Eight cables leave the back of a robot's control cabinet through six M16 × 1.5 cable glands, 19 mm across flats with an 8 mm stud, and a removable plate must carry these over an opening of 384 × 180 mm. The plate seals on a foam gasket and is held by four M4 screws at ±208 mm across and ±106 mm up and down from the opening's centre. The cables come from units spread over 300 mm of the cabinet's width. Humid air, dripping water, 20 plates a year.

Between its screws the plate itself must press the gasket. At 5 mm it is far stiffer than sheet: stiffness grows with the cube of thickness. On the brief's four screws alone, 416 mm apart, it would still be too weak. To squeeze the 30 mm wide foam from 3 to 2 mm takes about 0.03 N/mm², or 0.9 N per mm of edge; over 416 mm that would bow each half of the plate by 4 mm, so the long edges would leak in the middle. So the plate has two more 4.5 mm holes, 106 mm straight above and below the centre, and is held by six screws. The designers of the gasket and the cabinet are asked for two holes and two M4 threads to match. Over 208 mm the bow is at most 0.25 mm.

The same 5 mm lets the glands screw straight into the plate, with a little over three threads each. No nuts are needed behind, so a gland can be tightened with the plate in place.

The glands sit 60 mm apart across the width, alternately 26 mm below and 44 mm above the middle. Neighbours are thus 92 mm apart, with room for a spanner and for the cables to bend away.

The plate is 444 × 240 mm, 30 mm more than the opening on every side. Aluminium 5052 is cut by laser; the M16 threads are drilled and tapped afterwards, then the plate is powder-coated with the threads plugged.

The model, in CadQuery:

```python
"""Gland panel. Y runs across and z is the height above the floor: the opening's centre is at y = 0, z = 506. The face on the gasket is x = 0."""

import cadquery as cq

CLEAR = {3: 3.4, 4: 4.5, 5: 5.5, 6: 6.6, 8: 9}
PANEL_Z, PANEL_W, PANEL_H, PANEL_T = 506, 444, 240, 5
PANEL_SCREWS = [(y, PANEL_Z + z) for y in (-208, 208, 0) for z in (-106, 106)]  # the pair at y = 0 keeps the long edges tight
GLANDS = [(-150, 480), (-90, 550), (-30, 480), (30, 550), (90, 480), (150, 550)]


def holes(d, centres):
    return cq.Workplane("YZ").pushPoints(centres).circle(d / 2).extrude(PANEL_T)


panel = (
    cq.Workplane("YZ")
    .center(0, PANEL_Z)
    .rect(PANEL_W, PANEL_H)
    .extrude(PANEL_T)
    .edges("|X")
    .fillet(6)
    .cut(holes(CLEAR[4], PANEL_SCREWS))
    .cut(holes(16, GLANDS))
)

result = panel
```
